A cloth shopping bag hangs in a toy trolley from two of these, 20,000 a year, each running through a sleeve in the cloth 216 mm wide that will pass 12 mm. Measured from the rod's middle, it rests at both ends in open-topped notches 9 mm wide, in trolley sides that reach from 110 to 122 mm, and ends in a 24 mm wooden ball centred at 138 mm, with a blind hole 8 mm wide reaching the ball's centre. A child leaning in puts 150 N on it anywhere between the sides, another may pull a ball with 90 N, and children grip it to carry the bag.

The lean decides the middle: 75 N x 116 mm = 8.7 Nm. A beech rod thin enough for the ball's hole would see 180 MPa and break, so the middle is 12 mm thick, at 51 MPa, about half of beech's strength.

That thickness is needed only between the trolley's sides. It runs for 160 mm, then tapers over 10 mm at each end to 7.9 mm, ending 20 mm short of the sides. The foot of the taper is the weakest place: with the rod slid 5 mm until a ball meets the rounded edge of its notch, a lean right there, 31 mm from the support, gives about 83 MPa, still under beech's 100 or so. The thin ends drop freely into the notches.

The rod is 276 mm long, so each end reaches the bottom of its ball's hole. The 0.1 mm of room is for glue, and a 0.5 mm chamfer helps the end in. Some 10.8 mm is glued, and the pull gives 0.34 MPa. I turn the ends down from 12 mm dowel and varnish the rod, but leave the glued ends bare.

The part in FreeCAD (millimetres):

```python
"""Bag rod."""

import FreeCAD as App
import Part
from FreeCAD import Vector

BALL_D, BALL_X = 24, 138
BALL_HOLE, BALL_DEPTH = 8, 12  # blind hole
ROD_D, ROD_CHAMFER = BALL_HOLE - 0.1, 0.5  # its ends; room for glue
BELLY_D, BELLY_L, BELLY_TAPER = 12, 160, 10  # its middle, which bears a leaning child
ROD_L = 2 * (BALL_X - BALL_D / 2 + BALL_DEPTH)

profile = Part.makePolygon([
    Vector(0, 0, 0),
    Vector(BELLY_D / 2, 0, 0),
    Vector(BELLY_D / 2, 0, BELLY_L / 2),
    Vector(ROD_D / 2, 0, BELLY_L / 2 + BELLY_TAPER),
    Vector(ROD_D / 2, 0, ROD_L / 2 - ROD_CHAMFER),
    Vector(ROD_D / 2 - ROD_CHAMFER, 0, ROD_L / 2),
    Vector(0, 0, ROD_L / 2),
    Vector(0, 0, 0),
])
half = Part.Face(profile).revolve(Vector(0, 0, 0), Vector(0, 0, 1), 360)
rod = half.fuse(half.mirror(Vector(0, 0, 0), Vector(0, 0, 1)))

result = rod
Part.show(result)
```
